Nine uprights of a wafer rotor end at one height, and this piece ties them together at the mouth where the cassette enters. Datum: spin axis, x towards the cassette's open side.

- Bar heads to weld on: two at x = 54.5 to 73.6, |y| = 55.6 to 68.3, their first 4 mm in x chamfered away; two at x = -59.5 to -88.1, |y| = 27.8 to 39.
- Rod heads, 9.5 mm wide: four ending at radius 95.5, 13 degrees either side of +y and -y; one along +x ending at radius 90. Each needs at least 7 mm of lap. Inward of radius 81.85 each rod stands 3.2 mm higher, and these steps centre the ring by its bore.
- Pass a cassette whose top corners reach x = 54.5, y = ±64.5, with 2 mm a side and 3 mm of bar head left bare for a weld.
- At 2,800 rpm a bar head pulls outwards with up to 1,000 N.
- Offer metal for balance correction in steps of about 10 g mm.
- Stay inside radius 112. DI water, peroxide.
- 200 a year, no dies.

The cassette's corners lie at radius 84.4, but the rod along +x ends at 90. A round bore wide enough for the corners would leave that rod too little lap. So the bore stays at 164 mm, giving it 7.5 mm beyond the chamfer, and two corner reliefs reach x = 61.5 and y = ±67. The flanges pass with 2.5 mm a side.

The rim is 204 mm, just outside the widest bar heads at radius 100.4. Only 1.1 mm of flat is left there, so that weld must be dressed to the rim. Outside each relief 12.7 mm of ring remains to carry the pull.

A laser blank in 316L plate includes the reliefs, whose 4 mm corner radii avoid sharp notches. Faces, rim and bore are then turned, to 5.3 mm thick, with 0.5 mm chamfers.

Balance is trimmed by 5 mm drill dimples at radius 93, each removing 0.11 g, or 10 g mm. The three here are one rotor's pattern; the balancing machine sets each new one.

The model, in FreeCAD:

```python
"""Front ring."""

import FreeCAD as App
import Part
from FreeCAD import Vector

EDGE = 0.5  # chamfer on turned edges
WELD = 3  # leg of the fillets
RING_D, RING_BORE, RING_T = 204, 164, 5.3
RELIEF_Y, RELIEF_R = 67, 4  # two corners pass the cassette's flanges, and leave the guides' outer faces a full weld
DIMPLE_D, DIMPLE_DEPTH, DIMPLE_POINT = 5, 0.2, 1.5  # each trims 10 g mm of what the welds add
DIMPLE_RADIUS, DIMPLE_ANGLES = 93, (-12, -68, -87)  # one rotor's: the balancing machine gives each its own
LEAD_IN = 4  # chamfer at the mouth of the shoulder
FLANGE_X = 54.5
RELIEF_X = FLANGE_X + LEAD_IN + WELD  # the ring leaves a ledge on the guide's head, where the bead carries the lead-in on

ring = Part.makeCylinder(RING_D / 2, RING_T).cut(Part.makeCylinder(RING_BORE / 2, RING_T))
ring = ring.makeChamfer(EDGE, [e for e in ring.Edges if isinstance(e.Curve, Part.Circle)])

relief = Part.makeBox(RELIEF_X, 2 * RELIEF_Y, RING_T, Vector(0, -RELIEF_Y, 0))
corners = [
    e for e in relief.Edges
    if abs(e.CenterOfMass.z - RING_T / 2) < 1e-6 and e.CenterOfMass.x > RELIEF_X - 1e-6
]
relief = relief.makeFillet(RELIEF_R, corners)
ring = ring.cut(relief)

dimple_z = RING_T - DIMPLE_DEPTH
dimple = Part.makeCylinder(DIMPLE_D / 2, DIMPLE_DEPTH, Vector(DIMPLE_RADIUS, 0, dimple_z)).fuse(
    Part.makeCone(0, DIMPLE_D / 2, DIMPLE_POINT, Vector(DIMPLE_RADIUS, 0, dimple_z - DIMPLE_POINT))
)
for angle in DIMPLE_ANGLES:
    ring = ring.cut(dimple.rotated(Vector(0, 0, 0), Vector(0, 0, 1), angle))

result = ring.removeSplitter()
Part.show(result)
```
